A monitor's spherical bowl slides in its base, and this piece, inside the bowl, holds the two together and limits their movement. Heights are from the desk, on the axis of the base's 10 mm post. The bowl's inside has a 167 mm radius centred at 183; its wall is 3 mm thick, with a fore-and-aft slot 26.5 mm wide and 113 long that must end the tilt after 13 degrees. The base below has two curved slots, 8.5 mm wide at 30 mm radius, through a wall between 10.6 and 13.6, that must end the swivel. A hand may push on against that stop with 60 N at 174 mm from the axis. A spring, 16 mm outside and 26 long when free, works at 1.8 N/mm under a 20 mm washer at 34 and should press with about 15 N. Lifting the monitor must not part the joint. Yearly need: 150,000.

It slides on the bowl for life without grease, so I choose acetal, injection moulded. A shoe of 45 mm radius and 2 mm thickness follows the bowl's inside.

From it a key, 76 by 26 mm, stands 2 mm into the 3 mm wall, clear of the base. It leaves 0.25 mm on each side in the slot, and the 37 mm of free length gives the 13 degrees.

Two 8 mm pegs hang from the key into the base's slots. The push gives 60 × 0.174 / 0.06 = 174 N on each. On a 4.6 mm lever that bends the hollow peg with about 17 MPa, which acetal takes. They are cored to keep the wall near 2 mm.

The spring stands in a cup with its floor at 16.5, so it is squeezed to 17.5 mm and gives 15 N. The cup's rim ends 1 mm under the washer: if someone lifts the monitor hard, rim meets washer and the spring is spared.

CAD program (CadQuery, mm):

```python
"""Retainer."""

import cadquery as cq

WALL = 3
BALL_R, BALL_Z = 170, 183  # the bowl's outside
GLIDE_T = 2
POST_D, POST_H = 10, 34
SHOE_R, SHOE_T, KEY, PEG_R, PEG_D = 45, 2, (76, 26), 30, 8
SPRING_Z = 16.5
LIFT = 1
STAND_SPRING = {"wire": 1.2, "outer": 16, "active_coils": 3.5, "free_length": 26, "fitted_length": POST_H - SPRING_Z}
SEAT_R = BALL_R + GLIDE_T
PEG_Z = BALL_Z - (SEAT_R**2 - PEG_R**2) ** 0.5 - WALL


def ball(radius, z=BALL_Z):
    return cq.Workplane("XZ", origin=(0, 0, z)).sphere(radius)


def key(inset):
    """What stands from the retainer's shoe into the bowl's slot."""
    return (
        cq.Workplane("XY")
        .slot2D(KEY[0] - 2 * inset, KEY[1] - 2 * inset, 90)
        .extrude(POST_H)
        .intersect(ball(BALL_R - WALL + SHOE_T - inset))
    )


def cone(bottom_r, top_r, height, z, points=((0, 0),)):
    solid = cq.Solid.makeCone(bottom_r, top_r, height)
    return (
        cq.Workplane("XY", origin=(0, 0, z))
        .pushPoints(points)
        .eachpoint(lambda loc: solid.moved(loc))
    )


seat = BALL_R - WALL
cup_r = STAND_SPRING["outer"] / 2 + 0.4
pegs = [(0, side * PEG_R) for side in (1, -1)]

result = (
    cq.Workplane("XY")
    .circle(SHOE_R)
    .extrude(POST_H)
    .intersect(ball(seat))
    .union(key(0))
    .union(cone(PEG_D / 2 - 0.1, PEG_D / 2, 7.5, PEG_Z, pegs))
    .cut(ball(seat - SHOE_T))
    .cut(key(SHOE_T + 0.2))
    # the spring's cup meets the washer if the stand is pulled
    .union(cone(cup_r + 1.8, cup_r + 1.5, POST_H - LIFT - SPRING_Z + 1, SPRING_Z - 1))
    .cut(cone(PEG_D / 2 - SHOE_T, PEG_D / 2 - SHOE_T + 0.2, 10, PEG_Z + SHOE_T, pegs))
    .cut(cone(cup_r - 0.2, cup_r + 0.1, POST_H - SPRING_Z, SPRING_Z))
    .cut(cq.Workplane("XY").circle(POST_D / 2 + 0.2).extrude(POST_H))
)
```
